Each time a relay switches 10 A at 250 V AC or 28 V DC, the current passes between a moving contact and this one, for 100,000 operations. It is carried by a brass bracket 0.76 mm thick and 5.2 mm wide, through a 2.1 mm hole centred 2.6 mm from the bracket's end, and must meet the other contact 1 mm above the bracket's face. The other contact is a 4 mm dome that presses with only 0.26 to 0.4 N and may wander 0.5 mm sideways; with six in a relay, 1.2 million are needed a year, and the material's price counts.

With as little as 0.26 N behind it, the contact surface must conduct well without being scraped clean, and it must survive small arcs. That calls for silver. The price of silver keeps the part to a small rivet, about 15.5 mm³ or 0.16 g, and the brass carries the current onward. It is cold headed from wire, which wastes almost no metal.

The head is 4 mm across and 1 mm high, of which the last 0.25 mm is a shallow dome. Two domes touch near their middles even when one has moved 0.5 mm sideways, whereas flat faces could meet on an edge. The 0.75 mm below the dome is silver too, but it can't all wear away. When the relay pulls in, the moving contact's blade bends only 0.27 mm after the two contacts touch, so their force falls as they wear, and they no longer meet once they have lost 0.27 mm of height between them.

A 2 mm shank passes through the bracket, and its end is upset to 3 mm across and 0.3 mm high. That clamps the head flat on the brass, where heat and current leave it.

CAD program (FreeCAD, mm):

```python
"""Fixed contact."""

import FreeCAD as App
import Part
from FreeCAD import Vector

CONTACT_D = 4
CONTACT_H = 1
CONTACT_DOME = 0.25
CONTACT_SHANK = 2
CONTACT_SET_D, CONTACT_SET_H = 3, 0.3
BRACKET_T = 0.76


def stepped(start, *steps):
    """A round piece along z from start, each step (diameter, length)."""
    pieces = []
    for d, length in steps:
        pieces.append(Part.makeCylinder(d / 2, length, Vector(0, 0, start)))
        start += length
    return pieces[0].multiFuse(pieces[1:])


def domed(d, height, rise):
    """A round head whose top is a spherical cap."""
    r = (d ** 2 / 4 + rise ** 2) / (2 * rise)
    head = Part.makeCylinder(d / 2, 2 * height)
    return head.common(Part.makeSphere(r, Vector(0, 0, height - r)))


def contact_head():
    return domed(CONTACT_D, CONTACT_H, CONTACT_DOME)


contact = contact_head().fuse(
    stepped(-BRACKET_T - CONTACT_SET_H, (CONTACT_SET_D, CONTACT_SET_H), (CONTACT_SHANK, BRACKET_T))
)

result = contact.removeSplitter()
Part.show(result)
```
